Heights are measured from the top face of the fog box's lid.

- Job: leads cold disinfectant fog straight up from a fog box to a splitter in a robot's head, and lets condensate run back.
- Lower end: passes an 8 mm thick lid through a rubber seal for 75 mm pipe. The seal's lip ends at −11 mm. The duct is pushed in from above.
- Upper end: a PVC socket, 75.2 mm bore and 20 mm deep, with its shoulder at 391.5 mm.
- On the way it passes three 80 mm holes between 66 and 136 mm.
- The fog leaves through four outlets of about 31 mm bore. The duct must not be narrower than these together.
- Fan pressure: about 100 Pa.
- Always wet inside.
- Needed: 120 a year.

Standard 75 mm PVC pipe fits both ends as it comes, resists the liquid and can be cemented into the PVC socket. So the part is one saw cut at each end, both deburred, and a chamfer on the outside of the lower end, 1 mm deep and 3 mm long. Without it, the sharp edge of a square end could cut or fold the seal's lip as the duct is pushed in. The chamfer ends 0.5 mm below the lip, which therefore seals on the pipe's full diameter.

The wall is 2.5 mm, which leaves a 70 mm bore. That is 3,850 mm² against about 3,000 mm² for the four outlets, so the duct is not the narrowest place. At 100 Pa the wall has nothing to hold.

The length is 406 mm. From the socket's shoulder that puts the lower end 14.5 mm below the lid's top, or 3.5 mm past the seal's lip. Condensate then drips from the pipe and not along the rubber. The outside keeps 2.5 mm of air in each of the three 80 mm holes.

CAD program (build123d, mm):

```python
"""Fog duct. z = 0 is its lower end, 14.5 mm below the top face of the fog box's lid, and z points up."""

from build123d import *

DUCT_D = 75
DUCT_WALL = 2.5
DUCT_L = 406
DUCT_LEAD_IN = (1, 3)  # depth and length of the lower end's outside chamfer, which spares the seal's lip
LOW = (Align.CENTER, Align.CENTER, Align.MIN)


def disc(d, z0, z1, mode=Mode.ADD):
    """Adds a cylinder on the z axis to the piece that is being built."""
    with Locations((0, 0, z0)):
        Cylinder(d / 2, z1 - z0, align=LOW, mode=mode)


d = DUCT_D
bore = DUCT_D - 2 * DUCT_WALL
length = DUCT_L

with BuildPart() as tube:
    Cone(d / 2 - DUCT_LEAD_IN[0], d / 2, DUCT_LEAD_IN[1], align=LOW)
    disc(d, DUCT_LEAD_IN[1], length)
    disc(bore, 0, length, Mode.SUBTRACT)

result = tube.part
```
